In a robot hand a sliding spider closes five fingers, and each finger is pushed by one of these links, so 2,500 are needed a year. The link joins two parallel 3 mm pins, 14.3 mm apart. One pin is fixed in the spider, across a slot 4.4 mm wide whose round end lies 6.5 mm from the pin; the other is fixed in the finger, between two cheeks 10 mm apart. The link swings on both pins by some tens of degrees as the hand opens and closes, and carries at most 308 N along its length, when one finger alone is blocked and takes the spider's whole push of 280 N; when all five share that push, it carries 62 N. It works dry, in workshop air.

The load is small: 308 N on a pin 3 mm thick and a link 4 mm thick presses with 308 / 12 = 26 MPa, a ninth of the yield strength of S235. What matters at 2,500 a year is a cheap blank with two good holes.

I laser cut the link from 4 mm S235, which leaves 0.2 mm on each side in the spider's slot, so the slot keeps it upright and the wide gap in the finger needs no washers. The outline is a plain slot shape, 7 mm wide. It has 2 mm of steel round each hole, and its round end clears the bottom of the slot at any angle, by 1.7 mm in the middle of the slot and by 0.8 mm when the link lies against the slot's side.

A laser-cut hole is too rough for a pivot, so both are drilled and reamed in a jig, to 3.05 mm. The pins are tight in their other parts, and the link turns on them freely. The links are tumbled and blackened.

The model, in CadQuery:

```python
"""Finger link, drawn where it lies in the open hand: x is the distance from the hand's axis, y the height over the arm's flange. The crank pin is the finger's."""

import math
import cadquery as cq

CRANK_PIN = (25, 113)
SPIDER_PIN = (19, 126)
PIN_D = 3
LINK_THICK = 4
LINK_WIDTH = 7
PIN_PLAY = 0.05

dx, dy = SPIDER_PIN[0] - CRANK_PIN[0], SPIDER_PIN[1] - CRANK_PIN[1]
middle = (CRANK_PIN[0] + dx / 2, CRANK_PIN[1] + dy / 2)

link = (
    cq.Workplane("XY")
    .pushPoints([middle])
    .slot2D(math.hypot(dx, dy) + LINK_WIDTH, LINK_WIDTH, math.degrees(math.atan2(dy, dx)))
    .pushPoints([CRANK_PIN, SPIDER_PIN])
    .circle((PIN_D + PIN_PLAY) / 2)
    .extrude(LINK_THICK)
)

result = link
```
